- Holds and shields a robot's cable harness where it passes the turning head, before it loops up to the arm.
- Datum: swing axis and floor; x forward, y across, z up. The head's deck is at z = 346, with two M8 threads at x = -24 and 92, y = -226.
- Harness centreline at y = -297, in 60 mm sleeves. Clamp it at (x 40, z 414), running forward, and at (x 180, z 444), rising at 45°. Each saddle takes two M6 screws, 84 mm apart, across the harness.
- The guard belongs on the harness's outer side.
- A stop block below, x = 126 to 214 and up to z = 345, is unscrewed from outside and must stay reachable.
- Allow 200 N of pull at a clamp, every cycle.
- The deburring tumbler takes 300 mm. 1,500 a year.

One plate with one bend does it: a foot on the deck and an upright wall outside the harness. The wall's inner face is at y = -327, half a sleeve beyond the centreline, so both saddles screw straight onto it.

The wall reaches forward to x = 238 to back the rising clamp. Its lower edge there rises from z = 374 to 380, which leaves the stop block's screws open to a key from outside.

The bend is 112 mm wide. An outward pull of 200 N at the rising clamp, about 95 mm above it, gives 19 N m on 467 mm³, or 41 MPa. That clamp also sits 164 mm ahead of the bend's middle, so the pull twists the plate there with 33 N m, or 35 MPa of shear. Together they are equivalent to 73 MPa. Just ahead of the bend the wall is only 96 mm high, and the same pull, 108 mm further on, bends it with 54 MPa. Both are low enough for a load that repeats every cycle, in 5 mm S355.

The piece is laser-cut, bent, tumbled and powder-coated. At 278 mm long it still fits the tumbler.

The part in CadQuery (millimetres):

```python
"""Harness guard. The wall is drawn lying flat: x is the brief's x, y is its height z, and z points outward, to the brief's -y, from the wall's inner face at y = -327."""

import math
import cadquery as cq

THICK = 5
RADIUS = 7.5  # inner radius
CLEARANCE = {6: 6.6, 8: 9}

DECK = 346
GUARD_Y = -332  # the wall's outer face
GUARD_SCREWS = [(x, -226) for x in (-24, 92)]
SADDLE_SPAN = 84
GUARD_CLAMPS = [(40, 414, 0), (180, 444, 45)]  # x, height and the angle of the harness

rear, front = -40, 72
bend_y, bend_z = DECK + THICK + RADIUS, -RADIUS  # the bend's axis


def beyond(y):
    """The z of a point on the foot at the brief's y."""
    return GUARD_Y + THICK - y


# the wall, with its corners as (x, y, radius)
wall_corners = [
    (front, 374, 4),
    (208, 380, 8),
    (238, 440, 12),
    (223, 467, 12),
    (157, 502, 10),
    (135, 470, 14),
    (-10, 470, 16),
    (rear, 428, 20),
]
wall = (
    cq.Workplane("XY")
    .polyline([(rear, bend_y), (front, bend_y)] + [(x, y) for x, y, r in wall_corners])
    .close()
    .extrude(THICK)
)
for x, y, r in wall_corners:
    wall = wall.edges("|Z").edges(cq.selectors.NearestToPointSelector((x, y, THICK / 2))).fillet(r)

feet = []
for x, y, angle in GUARD_CLAMPS:
    a = math.radians(angle)
    for side in (-1, 1):
        reach = side * SADDLE_SPAN / 2
        feet.append((x + reach * math.sin(a), y - reach * math.cos(a)))
wall = wall.cut(cq.Workplane("XY").pushPoints(feet).circle(CLEARANCE[6] / 2).extrude(THICK))

# the foot on the deck, with its corners as (x, z, radius)
foot_corners = [
    (front, beyond(-290), 8),
    (108, beyond(-244), 8),
    (108, beyond(-210), 5),
    (rear, beyond(-210), 5),
]
foot_plane = cq.Workplane("XZ", origin=(0, DECK + THICK, 0))
foot = (
    foot_plane
    .polyline([(rear, bend_z), (front, bend_z)] + [(x, z) for x, z, r in foot_corners])
    .close()
    .extrude(THICK)
)
for x, z, r in foot_corners:
    foot = foot.edges("|Y").edges(cq.selectors.NearestToPointSelector((x, DECK + THICK / 2, z))).fillet(r)

screws = [(x, beyond(y)) for x, y in GUARD_SCREWS]
foot = foot.cut(
    cq.Workplane("XZ", origin=(0, DECK + THICK, 0))
    .pushPoints(screws)
    .circle(CLEARANCE[8] / 2)
    .extrude(THICK)
)

# the bend between them
outer = RADIUS + THICK
s = math.sqrt(0.5)
knee = (
    cq.Workplane("YZ", origin=(rear, 0, 0))
    .moveTo(bend_y, bend_z + RADIUS)
    .lineTo(bend_y, bend_z + outer)
    .threePointArc((bend_y - outer * s, bend_z + outer * s), (bend_y - outer, bend_z))
    .lineTo(bend_y - RADIUS, bend_z)
    .threePointArc((bend_y - RADIUS * s, bend_z + RADIUS * s), (bend_y, bend_z + RADIUS))
    .close()
    .extrude(front - rear)
)

result = wall.union(knee).union(foot)
```
